A plate is needed inside an actuator's housing, between gears in front and switches behind.

Datum: the output axis (x right, z up) and the housing seats that the plate's front face rests on. M4 screws are at (−19.5, −81.5), (24.5, −81.5), (−42.5, 27) and (18.5, 46.5). Dowels, 4 mm, are at (7.5, −82) and (48, −10). The room spans x −47.9 to 52.9 and z −86.9 to 51.9, less its corner bosses, which are 9.2 mm across at the seats and centred at x −47 and 52, z −86 and 51.

A 17 × 35 × 10 bearing lies flush with the front face and carries 1,030 N radially and 330 N rearwards.

Behind, all on M4: frame posts at (−38, 0) and (26, 0), 16 mm back; switch studs at x −20 and 0, z +43.25 (11.65 back) and −43.25 (19.15 back); capacitor strap at (−34, −65) and (24, −65), socket (29, −50) and earth (43, 10), 6.5 back. The capacitor, 38 mm along x and 24 along z, lies on the plate midway between its strap's screws. Sealant fills the rim. 3,000 yearly.

Many bosses at different heights on one plate call for a casting, and 3,000 a year pays for a die. A380 also gives the earth screw a conducting path to the housing.

The slab is 3.5 mm thick and stands 0.7 to 1 mm off the room's walls and 1.4 to 1.7 mm off its corner bosses, which leaves a groove for the sealant.

Round the axis a 44 mm boss rises to 13 mm. The bearing seat is bored 10 mm deep from the front, leaving a 3 mm floor with a 30 mm opening. The floor takes the rearward thrust on the outer ring only.

Posts and studs stand on drafted 10 mm bosses with M4 threads 8 mm deep, most of them tied towards the hub by low ribs. The other fixings have 3 mm pads, threaded right through. Two small ridges locate the capacitor.

Front face, bearing seat and dowel holes are machined in one holding, so the bearing stays square and in line with the one in the housing.

The model, in CadQuery:

```python
"""Gear plate.

The front face is y = 0, and y runs back. The output axis stands at x = 0, z = 94, so z is 94 more here than in the brief.
DECK_Y, FRAME_Y, CAM_Y and the places of the switches and their studs along y are counted from the housing's front, 52 ahead of the plate's.
"""

from math import atan2, degrees, hypot, radians, sqrt, tan
import cadquery as cq

PITCH = {2.5: 0.45, 3: 0.5, 4: 0.7, 5: 0.8, 6: 1, 8: 1.25}
CLEAR = {3: 3.4, 4: 4.5, 5: 5.5, 6: 6.6}
STOCK = 0.5  # on cast faces that are machined
LEAD_IN = 0.5
PLAY = 0.02  # added to the dowel holes for a slip fit
AXIS_Z = 94
BOX_LEFT = -52
BOX_RIGHT = 57
BOX_BOTTOM = 3
BOX_TOP = 150
BOX_X = (BOX_LEFT + BOX_RIGHT) / 2
BOX_Z = (BOX_BOTTOM + BOX_TOP) / 2
COVER_SCREW_IN = 5
BOSS_D = 9
DOWEL_D = 4
MAIN_RELIEF_D = 30
MAIN_BOSS_D = 43
MAIN_BEARING = (17, 35, 10)
DECK_Y = 52
DECK_T = 3.5
DECK_GAP = 4.8
DECK_PAD = 3
DECK_SCREW_IN = 9.5
DECK_SCREWS = [*((BOX_X + s * 22, BOX_BOTTOM + DECK_SCREW_IN) for s in (-1, 1)), (BOX_LEFT + DECK_SCREW_IN, 121), (18.5, BOX_TOP - DECK_SCREW_IN)]  # the worm wheel in front is lowered into mesh between the housing's bosses for the upper two
DECK_DOWELS = [(BOX_X + 5, BOX_BOTTOM + 9), (BOX_RIGHT - 9, 84)]  # at the room's floor and right wall, where the housing's bosses for them clear the worm wheel's rim
EARTH_SCREW = (43, 104)
CONDENSER = (38, 24, 18)
CONDENSER_AT = (-5, 29)
STRAP_T = 1
STRAP_R = 1
STRAP_SPAN = CONDENSER[0] + 2 * STRAP_R
STRAP_SCREWS = [(CONDENSER_AT[0] + s * (STRAP_SPAN / 2 + STRAP_T + 8), CONDENSER_AT[1]) for s in (-1, 1)]
SOCKET_AT = (40, 52)
SOCKET_EAR = (8, 11, 2)
SOCKET_SCREW = (SOCKET_AT[0] - SOCKET_EAR[1], SOCKET_AT[1] - SOCKET_EAR[0])
FRAME_Y = 68
POST_THREAD = 8
POSTS = [(-38, AXIS_Z), (26, AXIS_Z)]
CAM_Y = 67
CAM_R = 13
CAM_T = 6
CAM_WASHER_T = 0.8
CAM_PITCH = CAM_T + CAM_WASHER_T
SWITCH = (27.8, 15.9, 10.3)
ROLLER = (10, 14.25)
ROLLER_D = 5
SWITCH_OUT = CAM_R + ROLLER_D / 2 + ROLLER[1]
SWITCHES = [(1 - 2 * (k % 2), CAM_Y + (k + 1) * CAM_PITCH - CAM_T / 2) for k in range(4)]  # above (signal) or below (limit) the shaft; middle plane
HOLDER_H = 2 * CAM_PITCH
HOLDER_WALL = 2
HOLDER_SLOTS = [(-10, -13.5), (10, -13.5)]
HOLDER_UNDER = SWITCH[2] / 2 + HOLDER_WALL
HOLDER_STUDS = [((u - ROLLER[0], AXIS_Z + above * (SWITCH_OUT - v)), y - (HOLDER_UNDER if above > 0 else HOLDER_H - HOLDER_UNDER)) for above, y in SWITCHES[:2] for u, v in HOLDER_SLOTS]  # place and seat


def across(y):
    """The workplane at y; a sketch on it is in x and z."""
    return cq.Workplane("XZ", origin=(0, y, 0))


def lug(centre, d, towards, height, angle, edge):
    """A drafted, round-ended bar on the plate's back, d wide, that runs from one point towards another; edge rounds its far end."""
    dx, dz = towards[0] - centre[0], towards[1] - centre[1]
    return (
        across(DECK_T)
        .pushPoints([((centre[0] + towards[0]) / 2, (centre[1] + towards[1]) / 2)])
        .slot2D(hypot(dx, dz) + d, d, degrees(atan2(dz, dx)))
        .extrude(-height, taper=angle)
        .faces(">Y")
        .edges()
        .fillet(edge)
    )


def boss(body, foot=1):
    """A drafted boss, blended into the plate's back."""
    box = body.val().BoundingBox()
    floor = cq.Workplane("XY").box(box.xlen + 10, 1, box.zlen + 10).translate((box.center.x, DECK_T - 0.5, box.center.z))
    base = cq.selectors.BoxSelector(
        (box.xmin - 1, DECK_T - 0.1, box.zmin - 1),
        (box.xmax + 1, DECK_T + 0.1, box.zmax + 1),
        boundingbox=True,
    )
    return floor.union(body).edges(base).fillet(foot).cut(floor)


def turned(outline):
    """A body of revolution about y; the outline is in radius and y."""
    return cq.Workplane("XY").polyline(outline).close().revolve(360, (0, 0, 0), (0, 1, 0))


def drilled_depth(size, thread):
    return thread + 3 * PITCH[size]


def point_length(d, angle=140):
    return d / 2 / tan(radians(angle / 2))


def tapped(size, thread):
    """A blind tapped hole below y = 0."""
    core, depth = round(size - PITCH[size], 1), drilled_depth(size, thread)
    return turned([(0, -depth - point_length(core)), (core / 2, -depth), (core / 2, -thread), (size / 2, -thread), (size / 2, 0), (0, 0)])


def seat(d, depth, edge=LEAD_IN):
    """A flat-bottomed bore behind y = 0, with its lead-in."""
    return turned([(0, 0), (d / 2 + edge, 0), (d / 2, edge), (d / 2, depth), (0, depth)])


DECK_TAPPED, DECK_PADS = [*HOLDER_STUDS, *((p, FRAME_Y) for p in POSTS)], [*STRAP_SCREWS, SOCKET_SCREW, EARTH_SCREW]


def deck_bosses():
    """Place, diameter and height of what stands on the back of the gear plate."""
    return [(p, BOSS_D + 1, y - DECK_Y) for p, y in DECK_TAPPED] + [(p, BOSS_D + 2, DECK_T + DECK_PAD) for p in DECK_PADS]


def deck_slab():
    """The drafted slab, notched round the cover screws' bosses, with all corners blended."""
    r, blend = (BOSS_D + 3) / 2, 3.5
    over = COVER_SCREW_IN - DECK_GAP
    v = blend - over
    u = sqrt((r + blend) ** 2 - v**2)
    k = r / (r + blend)
    notch = [(u, -over), (k * u, k * v), (k * v, k * u), (-over, u)]  # inward from the screw
    half_x = (BOX_RIGHT - BOX_LEFT) / 2 - COVER_SCREW_IN
    half_z = (BOX_TOP - BOX_BOTTOM) / 2 - COVER_SCREW_IN
    outline = across(-STOCK).moveTo(BOX_X - half_x + u, BOX_Z - half_z - over)
    for sx, sz in ((1, -1), (1, 1), (-1, 1), (-1, -1)):
        points = [(BOX_X + sx * (half_x - a), BOX_Z + sz * (half_z - b)) for a, b in notch[:: -sx * sz]]
        outline = outline.lineTo(*points[0])
        for point in points[1:]:
            outline = outline.tangentArcPoint(point, relative=False)
    return outline.close().extrude(-(DECK_T + STOCK), taper=3)


def cast_gear_plate():
    hub = MAIN_BEARING[2] + 3
    casting = deck_slab()
    casting = casting.union(
        boss(
            across(DECK_T)
            .pushPoints([(0, AXIS_Z)])
            .circle((MAIN_BOSS_D + 1) / 2)
            .extrude(-(hub - DECK_T), taper=3)
            .faces(">Y")
            .edges()
            .fillet(1)
        )
    )
    for p, d, height in deck_bosses():
        casting = casting.union(boss(across(DECK_T).pushPoints([p]).circle(d / 2).extrude(-(height - DECK_T), taper=3)))
    for p, _ in DECK_TAPPED[:-1]:  # ribs
        casting = casting.union(boss(lug(p, 3.5, (p[0] * 0.45, AXIS_Z + (p[1] - AXIS_Z) * 0.45), 6, 4, 1), 0.8))
    for s in (-1, 1):  # stops for the capacitor
        z = CONDENSER_AT[1] + s * (CONDENSER[1] / 2 + 1.6)
        casting = casting.union(lug((CONDENSER_AT[0] - 7, z), 3, (CONDENSER_AT[0] + 7, z), DECK_PAD, 4, 0.8))
    return casting.cut(across(hub).pushPoints([(0, AXIS_Z)]).circle((MAIN_RELIEF_D + 0.3) / 2).extrude(4, taper=3))


plate = (
    cast_gear_plate()
    .cut(across(0).center(BOX_X, BOX_Z).rect(BOX_RIGHT - BOX_LEFT, BOX_TOP - BOX_BOTTOM).extrude(1))
    .cut(seat(*MAIN_BEARING[1:]).translate((0, 0, AXIS_Z)))
    .copyWorkplane(across(0))
    .pushPoints(DECK_SCREWS)
    .hole(CLEAR[4], DECK_T)
    .pushPoints(DECK_DOWELS)
    .hole(DOWEL_D + PLAY, DECK_T)
    .pushPoints(DECK_PADS)
    .hole(4, DECK_T + DECK_PAD)
)
for (x, z), y in DECK_TAPPED:
    plate = plate.cut(tapped(4, POST_THREAD).translate((x, y - DECK_Y, z)))

result = plate
```
